One end of a window cleaning robot's carrying strap has to be held down on the flat top of its shell, by a part that also frames the start key and a lit window. Measured in mm from the robot's centre and up from that flat top, the strap is 27 wide and 3.4 thick, lies on the shell, comes in at x = 43 and has two 5.8 holes at x = 48, y = ±7. The shell offers round sockets, 6.2 wide at the mouth and 6.5 deep, at those two places and at x = 71, y = ±11.3, each with a hole for a 2.9 screw from inside. The key, 13 x 18 at x = 61.7, must stop 3.5 up and stay flush; the window, 10.4 x 17 at x = 79, reaches 5 up. The top is flat only out to x = 80; from there the shell curves down, by 0.5 at x = 85.5 and about 1.3 at x = 88.3. A 100 N pull at the strap's highest point lifts this end with about 65 N and, as the strap runs flat, drags it inwards harder still, outdoors and in spray; we need 50,000 a year.

The strap's pull should go into the shell, not into a clamped edge. Two 5.6 mm posts therefore pass through the strap's holes into the sockets, and two more stand between key and window. Screws from inside enter all four, so none shows on top. Injection-moulded PC-ABS suits the tapped posts and the visible face.

The cap is 5 mm high, level with the window, and 32.4 mm wide. Its hollow is 3.5 mm high and 28.2 mm wide at the foot, which leaves the strap 0.1 mm above and at least 0.4 mm at each side. The 1.5 mm lid's underside lies 3.5 mm up, where the key must stop.

The key's opening has 0.25 mm of clearance all round because the key moves; the window's has 0.1 mm. The sides lean 5 degrees and the top edge is rounded by 0.5 mm, as a hand passes over it.

A foot that stayed flat to its end at x = 88.3 would stand clear of the curving shell beyond x = 80, by about 1.3 mm at the end; there the rim is carried down to 0.1 mm from the shell, which makes it about 1.2 mm deeper at the end. The two posts beside the key and window come within 0.05 mm of the hollow's side walls at the foot, a gap too thin for mould steel; a web 4 mm wide, from the lid down to the foot, therefore joins each of them to its wall, and the steel beside the web is nowhere thinner than 0.6 mm.

CAD program (CadQuery, mm):

```python
"""Long anchor. x and y run from the robot's centre; z = 0 lies 60.5 mm below the shell's flat top, which is at TOP_Z."""

import math
import cadquery as cq

DRAFT = 0.75
PILOT = 2.4
TOP_Z = 60.5
STRAP_W = 27
STRAP_TOP = [(-69, 63.9), (-56, 64.5), (-35, 67.3), (-13, 70.3), (3, 71.2), (18, 70.5), (32, 67.7), (43, 63.9)]
ANCHOR_END, ANCHOR_NOSE, ANCHOR_HALF, ANCHOR_H, ANCHOR_LID, ANCHOR_LEAN = 88.3, 3.2, 16.2, 5, 1.5, 5
LONG_POSTS = [(48, y) for y in (-7, 7)]
KEY_POSTS = [(71, y) for y in (-11.3, 11.3)]
POST_D, POST_Z = 5.6, 54
KEY_X, KEY_L, KEY_W = 61.7, 13, 18
LIGHT_X = 79
LIGHT_L = 10.4
LIGHT_W = 17
SHELL_CURVE = [(80, 60.5), (85.5, 60), (90.8, 58.2), (95.6, 55)]  # x and z of the shell's surface from the end of its flat top
RIM_GAP, WEB_W = 0.1, 4


def rounded(x0, x1, y0, y1, r=0):
    plan = cq.Sketch().push([((x0 + x1) / 2, (y0 + y1) / 2)]).rect(x1 - x0, y1 - y0).reset()
    return plan.vertices().fillet(r).reset() if r else plan


def centred(x, length, width, r=0):
    return rounded(x - length / 2, x + length / 2, -width / 2, width / 2, r)


def pad(plan, z0, z1, draft=DRAFT):
    return cq.Workplane("XY", origin=(0, 0, z0)).placeSketch(plan).extrude(z1 - z0, taper=draft)


def post(spots, z0, z1, d, draft=DRAFT):
    return cq.Workplane("XY", origin=(0, 0, z0)).pushPoints(spots).circle(d / 2).extrude(z1 - z0, taper=draft)


def anchor_room(mouth, end):
    """The hollow under an anchor, open toward the strap."""
    plan = rounded(mouth - 3, end - ANCHOR_NOSE - 0.4, -STRAP_W / 2 - 0.6, STRAP_W / 2 + 0.6)
    return pad(plan, TOP_Z, TOP_Z + ANCHOR_H - ANCHOR_LID, 3)


def low_rim():
    """The part of the rim that follows the shell down beyond its flat top."""
    start, curve = SHELL_CURVE[0][0], [(x, z + RIM_GAP) for x, z in SHELL_CURVE]
    rim = pad(rounded(start + 1, ANCHOR_END, -ANCHOR_HALF, ANCHOR_HALF, 1), TOP_Z, TOP_Z - 2)
    inside = rounded(start, ANCHOR_END - ANCHOR_NOSE - 0.4, -STRAP_W / 2 - 0.6, STRAP_W / 2 + 0.6)
    shell = (
        cq.Workplane("XZ")
        .spline(curve)
        .lineTo(curve[0][0], curve[-1][1])
        .close()
        .extrude(ANCHOR_HALF + 1, both=True)
    )
    return rim.cut(pad(inside, TOP_Z, TOP_Z - 2, 0)).cut(shell)


def anchor(mouth, end, posts):
    lean = ANCHOR_H * math.tan(math.radians(ANCHOR_LEAN))
    foot = rounded(mouth, end, -ANCHOR_HALF, ANCHOR_HALF, 1)
    head = rounded(mouth + 0.2, end - ANCHOR_NOSE, lean - ANCHOR_HALF, ANCHOR_HALF - lean, 0.8)
    return (
        cq.Workplane("XY")
        .placeSketch(
            foot.moved(cq.Location(cq.Vector(0, 0, TOP_Z))),
            head.moved(cq.Location(cq.Vector(0, 0, TOP_Z + ANCHOR_H))),
        )
        .loft(ruled=True)
        .faces(">Z")
        .edges()
        .fillet(0.5)
        .cut(anchor_room(mouth, end))
        .union(post(posts, TOP_Z + ANCHOR_H - ANCHOR_LID, POST_Z, POST_D))
        .cut(post(posts, POST_Z, TOP_Z + ANCHOR_H - ANCHOR_LID, PILOT))
    )


cap = anchor(STRAP_TOP[-1][0], ANCHOR_END, LONG_POSTS + KEY_POSTS).union(low_rim())
for x, y in KEY_POSTS:  # webs to the side walls, where the gap is too thin for mould steel
    web = rounded(x - WEB_W / 2, x + WEB_W / 2, *sorted((1.15 * y, 1.3 * y)))
    cap = cap.union(pad(web, TOP_Z + ANCHOR_H - ANCHOR_LID, TOP_Z))
for x, length, width, gap in ((KEY_X, KEY_L, KEY_W, 0.5), (LIGHT_X, LIGHT_L, LIGHT_W, 0.2)):
    window = centred(x, length + gap, width + gap, 1.5 + gap / 2)
    cap = cap.cut(pad(window, TOP_Z + ANCHOR_H, TOP_Z + ANCHOR_H - ANCHOR_LID, 0))

result = cap
```
